A balancer holds two nested compression springs between a floor and a piston, with a 90 mm painted rod through the middle. The inner spring buckles if left alone. Design one guide to be used at both ends, facing each other.

The outer spring is 142 mm inside. The inner one is 136 mm outside and 108 mm inside, 834 mm long when free, and presses with up to 6.4 kN; its end coil rests on your piece. Floor and piston each have a spigot, 102 mm across and 5 mm high, to hold you. The distance between the two seats varies from 343 to 624 mm, and the guides must never meet. The coils rub as they move, and there is grease about. 800 a year.

The guide is a sleeve with a flange. The sleeve is 106 mm outside, 1 mm clear of the inner coils all round, and 140 mm long. Two guides leave 328 mm of spring unsupported at the longest setting, out of 608 mm between the flanges. Those coils are 450 mm long when free, 3.7 times their mean diameter, against nearly seven for the bare spring; with its ends held square, a spring is safe from buckling up to about 5.2. At the shortest setting the sleeves are still 47 mm apart.

The flange is 141 mm across, so it also centres the outer spring. It is 8 mm thick, and the inner spring's 6.4 kN spreads over its end coil at about 1.2 MPa.

Acetal slides against steel coils without scoring them. The piece is turned from thick tube. A 101.8 mm recess, 6 mm deep, presses onto the 102 mm spigot without bottoming. The 92 mm bore clears the rod, and a long taper at the sleeve's tip, 3 mm over 12 mm, lets the coils slide on without catching.

The model, in CadQuery:

```python
"""Spring guide."""

import cadquery as cq

PULL_ROD_D = 90
GUIDE_SPIGOT, GUIDE_FLANGE_T = (102, 5), 8

flange_r, body_r = 141 / 2, 106 / 2
height = GUIDE_FLANGE_T + 140
recess_r, recess_depth = (GUIDE_SPIGOT[0] - 0.2) / 2, GUIDE_SPIGOT[1] + 1
bore_r = (PULL_ROD_D + 2) / 2
edge = 0.5
cone = (3, 12)  # width and height of a cone at the upper end

# The lines (radius, z) of the outside and the bore, with their chamfers
outside = [
    (flange_r - edge, 0),
    (flange_r, edge),
    (flange_r, GUIDE_FLANGE_T - edge),
    (flange_r - edge, GUIDE_FLANGE_T),
    (body_r, GUIDE_FLANGE_T),
    (body_r, height - cone[1]),
    (body_r - cone[0], height),
]
inside = [
    (recess_r + edge, 0),
    (recess_r, edge),
    (recess_r, recess_depth),
    (bore_r + edge, recess_depth),
    (bore_r, recess_depth + edge),
    (bore_r, height - edge),
    (bore_r + edge, height),
]

result = (
    cq.Workplane("XZ")
    .polyline(outside + inside[::-1])
    .close()
    .revolve(360, (0, 0, 0), (0, 1, 0))
)
```
